- Floor and end walls of a splash-proof electronics box on a tracked robot. Origin: the docking connector's axis lengthwise, the robot's midplane across, the box's underside for height.
- Flat side panels close it at ±207 mm; a flat rim sits on top at 165.4 mm.
- Docking connector: 44 mm body at 85 mm across, with two M5 screws 72 mm apart, crosswise.
- Four M5 rubber mounts at −133 and 283 mm, ±157 mm across. They carry about 10 kg.
- Front wall plugs: M16 at 45, −100 and 110 mm across, 39 mm high; M25 at −10 mm across, 70 mm high.
- Rear lamp: M6 screw at −165 mm across, 32 mm high, with its cable 16 mm above.
- The box may reach from −210 to 360 mm.
- Salt spray; 20 a year.

Floor and both ends are one strip of 2 mm mild steel, laser cut and bent twice. This leaves no seam along the floor's front and rear edges, where water would collect. The open sides are straight, so the side panels can be welded on flat.

The ends stand at −183 and 335 mm, which makes the tub 518 mm long and 414 mm wide. They stand about 50 mm from the mounts' axes. The bends have a 3 mm inside radius.

All holes are cut in the flat sheet before bending:

- 44.5 mm for the docking connector and 5.5 mm for its screws and the mounts;
- three of 16.4 mm and one of 25.4 mm for the plugs;
- two of 6.6 mm for the lamp's screw and cable.

Paint over the finished welds protects the steel. Sheet steel is cheap and easy to weld, and the box needs no tool of its own.

The model, in CadQuery:

```python
"""Box tub. Here x = 0 lies 265 mm in front of the docking connector's axis, and z = 0 lies 285.6 mm below the box's underside."""

import cadquery as cq

CLEAR = {3: 3.4, 4: 4.5, 5: 5.5, 6: 6.6, 8: 9}
GASKET_GAP = 1.6
RIM_Z = 241
RIM_T = 8
RIM_TOP = RIM_Z + RIM_T
DECK_T = 5
DECK_Z = RIM_TOP + GASKET_GAP
DECK_TOP = DECK_Z + DECK_T
DOCK = (-265, 85)
DOCK_D = 44
DOCK_PITCH = 72
BOX_X = (-448, 70)
BOX_Y = 207
SHEET_T = 2
BEND_R = 3
FOOT_H = 30
BOX_Z, FRAME_Z = DECK_TOP + FOOT_H, 451
LAMP = (-165, 318)
GLANDS = {"arm": (45, 325), "tool": (-10, 356), "lidar": (-100, 325), "beacon": (110, 325)}  # in the front wall
MOUNTS = [(x, y) for x in (-398, 18) for y in (-157, 157)]
DOCK_SCREWS = [(DOCK[0], DOCK[1] + side * DOCK_PITCH / 2) for side in (1, -1)]


def trough(inset, r):
    """A block as long as the tub, inset at its ends and underside, with its lower edges rounded."""
    return (
        cq.Workplane("XY", origin=((BOX_X[0] + BOX_X[1]) / 2, 0, BOX_Z + inset))
        .box(BOX_X[1] - BOX_X[0] - 2 * inset, 2 * BOX_Y, FRAME_Z - BOX_Z - inset, centered=(True, True, False))
        .faces("<Z")
        .edges("|Y")
        .fillet(r)
    )


floor = cq.Workplane("XY", origin=(0, 0, BOX_Z))
rear_wall = cq.Workplane("YZ", origin=(BOX_X[0], 0, 0))
front_wall = cq.Workplane("YZ", origin=(BOX_X[1], 0, 0))

tub = (
    trough(0, BEND_R + SHEET_T)
    .cut(trough(SHEET_T, BEND_R))
    .copyWorkplane(floor)
    .pushPoints(MOUNTS + DOCK_SCREWS)
    .circle(CLEAR[5] / 2)
    .cutBlind(SHEET_T)
    .copyWorkplane(floor)
    .pushPoints([DOCK])
    .circle((DOCK_D + 0.5) / 2)
    .cutBlind(SHEET_T)
    .copyWorkplane(rear_wall)
    .pushPoints([LAMP, (LAMP[0], LAMP[1] + 16)])
    .circle(CLEAR[6] / 2)
    .cutBlind(SHEET_T)
)
for name, place in GLANDS.items():
    tub = (
        tub.copyWorkplane(front_wall)
        .pushPoints([place])
        .circle((25.4 if name == "tool" else 16.4) / 2)
        .cutBlind(-SHEET_T)
    )

result = tub
```
